Behind a data jack's board stand eight forked blades, 0.4 x 2.0 mm, at y ±5.1 and z ±1.45 and ±4.35, with tips at x 22.4 (x back from the jack's face, y up and z out from its centre). This V-0 part insulates them, lets wires lie across them down to x 20, and holds the board, 12.6 x 14.1 with its rear at x 12.8, in the metal body.

The body's mouth is 12.9 x 14.4 at x 15.3; its side walls have windows from x 11.3 to 12.6, 4.8 high. The board's sides are notched to z ±4.8 over y ±2.5. A loose wire guide slides on from behind and must not close when turned round: at home, one of its ribs has a 1.7 gap at y 0, while the opposite rib is whole and ends at x 19.8. The lower door's inner face, y -9.2 near x 24.7, needs a steady outward push of a few newtons and moves 0.4 inward in use. 500,000 a year.

Snap hooks, a spring and insulation in one moulding call for a tough plastic, so it is V-0 nylon.

Two rows of towers, 2.6 mm thick, enclose the blades up to x 23.5, about 1.1 mm past their tips. Wire slots cross them down to x 19.7. Funnels underneath lead the blades in, because all eight must enter at once.

A skirt presses the board home. Two hooks, 4.2 mm wide, snap into the body's windows with 0.1 mm of play. Their inner noses are bevelled, so that they still pass the board's notches while the body bends them in.

The door's push comes from a leaf 11 mm wide that thins from 0.9 to 0.55 mm. It stands 0.3 mm proud of the door's face; at about 14 N/mm that gives some 4 N, less as its root yields.

A post, 1.3 mm wide, enters the guide's gap. If the guide is turned round, its whole rib lands on the post 3.7 mm short of home.

The part in CadQuery (millimetres):

```python
"""IDC housing."""

import math

import cadquery as cq

DRAFT = 0.6
SHUT_OFF = math.tan(math.radians(3.2))
PLAY = 0.1
SIDES = (1, -1)
SNAP_END = 12.6
BAY_H = 14.4
DOOR_W = 16.8
DOOR_Y = 10.1
DOOR_WALL = 0.9
WEB_Y = DOOR_Y - DOOR_WALL
SPRING_W, SPRING_TIP, SPRING_PRELOAD = 11.0, 24.9, 0.3  # drawn free; damp or dry, it presses with 4 to 7 N, and 10 to 16 with the door 0.4 further in
SPRING_ROOT_T, SPRING_TIP_T, SPRING_BEAD, SPRING_DRAFT = 0.9, 0.55, 0.25, 3.2
BOARD_X = 11.8
BOARD_T = 1.0
BOARD_W = 12.6
BOARD_BACK = BOARD_X + BOARD_T
IDC_T = 0.4
IDC_W = 2.0
IDC_Y, IDC_PITCH = 5.1, 2.9
IDC_Z = [(n - 1.5) * IDC_PITCH for n in range(4)]
IDC_PLACES = [(s * IDC_Y, z) for s in SIDES for z in IDC_Z]
WALL, SKIRT_T = 1.1, 0.8
PLATE_X, PLATE_H = 19.2, 17.4
TOWER_TOP, TOWER_T, TOWER_SLOT, WIRE_FLOOR = 23.5, 2.6, 1.4, 19.7
HOOK_W, HOOK_TIP, BARB_H = 4.2, 11.2, 0.6
HOOK_BEVEL_L, HOOK_BEVEL_H = 2.5, 0.35  # inside each hook's nose: bent in by the body, it still clears the board's notch
POST_W, POST_Z = 1.3, 5.3  # the key: turned round, the wire guide stands on this post, 3.7 short of home


def across(x, way=1):
    """A workplane at x, facing +x or -x, with u along y."""
    return cq.Workplane(cq.Plane(origin=(x, 0, 0), xDir=(0, 1, 0), normal=(way, 0, 0)))


def cut_blade_pockets(body):
    """Funnels lead the blades in. The pockets are narrowest at the wire slots' floor, where the two halves of the mould meet."""
    under, across_y, across_z = PLATE_X - WALL, IDC_T + 2 * PLAY, IDC_W + 2 * PLAY
    funnel = (
        across(under)
        .rect(across_y + 2 * 0.45, across_z + 2 * 0.2)
        .workplane(offset=0.7)
        .rect(across_y, across_z)
        .workplane(offset=WIRE_FLOOR - under - 0.7)
        .rect(across_y, across_z)
        .loft(ruled=True)
    )
    for y, z in IDC_PLACES:
        body = body.cut(funnel.translate((0, y, z)))
    upper = (
        across(TOWER_TOP, -1)
        .pushPoints(IDC_PLACES)
        .rect(IDC_T + 2.5 * PLAY, IDC_W + 2.5 * PLAY)
        .extrude(TOWER_TOP - WIRE_FLOOR, taper=DRAFT)
    )
    return body.cut(upper)


def hook_plan():
    """A snap hook seen from the side: it widens toward its root."""
    under = PLATE_X - WALL
    root = HOOK_W / 2 + SHUT_OFF * (under - HOOK_TIP)
    return [(HOOK_TIP, -HOOK_W / 2), (under, -root), (under, root), (HOOK_TIP, HOOK_W / 2)]


def spring_line():
    """The door spring's outer face, from its root to the bead that the lower door's web presses on."""
    crest = -WEB_Y - SPRING_PRELOAD
    return [(PLATE_X, -PLATE_H / 2), (SPRING_TIP - 0.9, crest + SPRING_BEAD + PLAY), (SPRING_TIP - 0.4, crest), (SPRING_TIP, crest)]


half, high, under = BOARD_W / 2, BAY_H / 2 - 0.02, PLATE_X - WALL
beside, end, catch, knee = high - WALL, HOOK_W / 2 + 1.3, SNAP_END - PLAY, half - 0.95


def skirt_outline(inset=0):
    """The skirt's section, with every side moved in by the inset."""
    bevel = 0.2 + inset * math.tan(math.radians(22.5))
    corner = [
        (high - inset, half - bevel),
        (high - bevel, half - inset),
        (end + inset, half - inset),
        (end + inset, half - SKIRT_T + inset),
        (beside + inset, half - SKIRT_T + inset),
    ]
    return corner + [(y, -z) for y, z in corner[::-1]]


hook = [(under, half), (catch, half + 0.07), (catch, half + BARB_H), (catch - 0.3, half + BARB_H),
        (HOOK_TIP, half - 0.1), (HOOK_TIP, knee + HOOK_BEVEL_H), (HOOK_TIP + HOOK_BEVEL_L, knee), (under, half - WALL)]
spring = spring_line() + [(SPRING_TIP, spring_line()[-1][1] + SPRING_BEAD + SPRING_TIP_T), (PLATE_X, SPRING_ROOT_T - PLATE_H / 2)]

housing = across(under).rect(PLATE_H, BOARD_W).extrude(WALL).edges("|X").fillet(0.5)

# door spring, narrowing to its tip
spring_taper = (
    across(PLATE_X)
    .center(-DOOR_W / 2, 0)
    .rect(DOOR_W, SPRING_W)
    .extrude(SPRING_TIP - PLATE_X, taper=SPRING_DRAFT)
)
door_spring = cq.Workplane("XY").polyline(spring).close().extrude(SPRING_W / 2, both=True).intersect(spring_taper)
housing = housing.union(door_spring)

# key post
post = (
    across(PLATE_X)
    .center(0, (POST_Z + half) / 2)
    .rect(POST_W, half - POST_Z)
    .extrude(TOWER_TOP - PLATE_X, taper=DRAFT)
)
housing = housing.union(post)

# skirt that holds the board on its seats
skirt_l = under - BOARD_BACK
skirt = (
    across(BOARD_BACK)
    .polyline(skirt_outline(skirt_l * math.tan(math.radians(DRAFT))))
    .close()
    .workplane(offset=skirt_l)
    .polyline(skirt_outline())
    .close()
    .loft(ruled=True)
)
housing = housing.union(skirt).union(skirt.mirror("XZ"))

# snap hook
snap_hook = (
    cq.Workplane("XZ")
    .polyline(hook)
    .close()
    .extrude(HOOK_W, both=True)
    .intersect(cq.Workplane("XY").polyline(hook_plan()).close().extrude(BOARD_W, both=True))
)
housing = housing.union(snap_hook).union(snap_hook.mirror("XY"))

# both rows of towers
towers = (
    across(PLATE_X)
    .pushPoints([(s * IDC_Y, 0) for s in SIDES])
    .rect(TOWER_T, BOARD_W)
    .extrude(TOWER_TOP - PLATE_X, taper=DRAFT)
)
housing = housing.union(towers)

for z in IDC_Z:  # wire slots with flared mouths
    flank = [(WIRE_FLOOR, TOWER_SLOT / 2 - 0.04), (TOWER_TOP - 0.5, TOWER_SLOT / 2), (TOWER_TOP, TOWER_SLOT / 2 + 0.25)]
    slot = [(x, z + w) for x, w in flank] + [(x, z - w) for x, w in flank[::-1]]
    housing = housing.cut(cq.Workplane("XZ").polyline(slot).close().extrude(IDC_Y + TOWER_T / 2, both=True))

result = cut_blade_pockets(housing)
```
